The deck hangs under a small drone and carries its battery below and a power socket above.

- Datum: centre of the four posts, underside. The posts are 5.5 mm thick, with M3 threads, at (±42, ±42).
- Battery: 73 x 34 x 21 mm, 100 g, centred at x = -15, on a 3 mm hook-and-loop pad. A 4.8 x 1.2 mm strap goes round it at x = 3. It must not slide along X in a 15 g shock.
- The battery is changed by hand, without tools.
- Socket: 16 x 16 x 8 mm, on top at x = -26, held by a 2.5 mm cable tie.
- An 80 g camera is clamped to the end near x = 46 and sees the same shock.
- 5 to 35 °C. Forty are needed each year, without a mould.

The strap and pad hold the battery up, but something must stop it lengthwise. I cut four fingers in one with the deck and bend them down hot, which calls for a tough thermoplastic: 2 mm polycarbonate, milled from sheet with a 1 mm cutter, since a laser chars it and can set it alight.

The fingers are 10 mm wide, two at each end, with 0.5 mm of play to the battery. They reach 15 mm down, 12 mm past its top. In the shock two of them share 14.7 N; at the tip that gives 7.35 x 15/6.7 = 16 MPa at the bend.

The right-hand pair is cut from a window inside the deck. This leaves a 7.8 mm strip at the camera's end. As a free beam between the posts it sees 11.8 N x 84/4 = 248 N mm, or 48 MPa against about 60, so a heavier camera would need a wider strip.

Slots beside battery and socket take strap and tie, and 16 mm ears spread the post screws' load.

CAD program (CadQuery, mm):

```python
"""Battery deck."""

import math
import cadquery as cq

M3_CLEAR = 3.4
POST_XY = 42
PLATE_R = 3
DECK_T, DECK_L, DECK_EAR_D = 2, 92, 16
DECK_W, DECK_LEG_W = 46, 11
STOP_W, STOP_L, STOP_R, STOP_PITCH, STOP_PLAY, STOP_RELIEF = 10, 13, 2, 23, 0.5, 3  # two fingers at each end of the pack
PACK = (73, 34, 21)
PACK_X = -15
STRAP_X = 3
STRAP_W = 4.8
XT60 = (16, 16, 8)
XT60_X = -26
TIE_W = 2.5
STOP_XS = [PACK_X + side * (PACK[0] / 2 + STOP_PLAY - STOP_R) for side in (-1, 1)]  # where the fingers' bends begin
STOP_FLAT = math.pi / 2 * (STOP_R + DECK_T / 2) + STOP_L


def rounded_slots(points, length, width, radius):
    """Cutters for round-cornered openings through the deck."""
    return (
        cq.Workplane("XY")
        .pushPoints(points)
        .rect(length, width)
        .extrude(DECK_T)
        .edges("|Z")
        .fillet(radius)
    )


def deck_plate():
    """The flat part of the deck, without the roots of its fingers."""
    legs = (
        cq.Workplane("XY")
        .pushPoints([(-POST_XY, 0), (POST_XY, 0)])
        .rect(DECK_LEG_W, 2 * POST_XY)
        .extrude(DECK_T)
    )
    posts = cq.Workplane("XY").rarray(2 * POST_XY, 2 * POST_XY, 2, 2)
    ears = posts.circle(DECK_EAR_D / 2).extrude(DECK_T)
    holes = posts.circle(M3_CLEAR / 2).extrude(DECK_T)

    # the right-hand fingers are cut from this window
    window_l = STOP_FLAT + STOP_RELIEF + DECK_T
    window_x = STOP_XS[1] - STOP_RELIEF + window_l / 2
    window = rounded_slots([(window_x, 0)], window_l, STOP_PITCH + STOP_W + 2 * DECK_T, 1)

    strap_y = (PACK[1] + 2) / 2
    strap_slots = rounded_slots([(STRAP_X, -strap_y), (STRAP_X, strap_y)], STRAP_W + 1.2, 2, 0.5)
    tie_y = (XT60[1] + 2) / 2
    tie_slots = rounded_slots([(XT60_X, -tie_y), (XT60_X, tie_y)], TIE_W + 1.5, 2, 0.5)

    return (
        cq.Workplane("XY")
        .rect(DECK_L, DECK_W)
        .extrude(DECK_T)
        .union(legs)
        .union(ears)
        .edges("|Z")
        .filter(lambda e: abs(e.Center().y) < POST_XY - 1)
        .fillet(PLATE_R)
        .cut(window)
        .cut(holes)
        .cut(strap_slots)
        .cut(tie_slots)
    )


# A finger with its root; X points away from the pack and the bend begins at the origin.
finger = (
    cq.Workplane("XZ")
    .moveTo(-2 * STOP_RELIEF, 0)
    .lineTo(-2 * STOP_RELIEF, DECK_T)
    .lineTo(0, DECK_T)
    .tangentArcPoint((STOP_R + DECK_T, -STOP_R), relative=False)
    .lineTo(STOP_R + DECK_T, -STOP_R - STOP_L)
    .lineTo(STOP_R, -STOP_R - STOP_L)
    .lineTo(STOP_R, -STOP_R)
    .tangentArcPoint((0, 0), relative=False)
    .close()
    .extrude(STOP_W / 2, both=True)
    .edges("|X")
    .edges("<Z")
    .fillet(PLATE_R)
)

deck = deck_plate()
for x, angle in zip(STOP_XS, (180, 0)):
    for side in (-1, 1):
        deck = deck.union(
            finger.rotate((0, 0, 0), (0, 0, 1), angle).translate((x, side * STOP_PITCH / 2, 0))
        )

result = deck
```
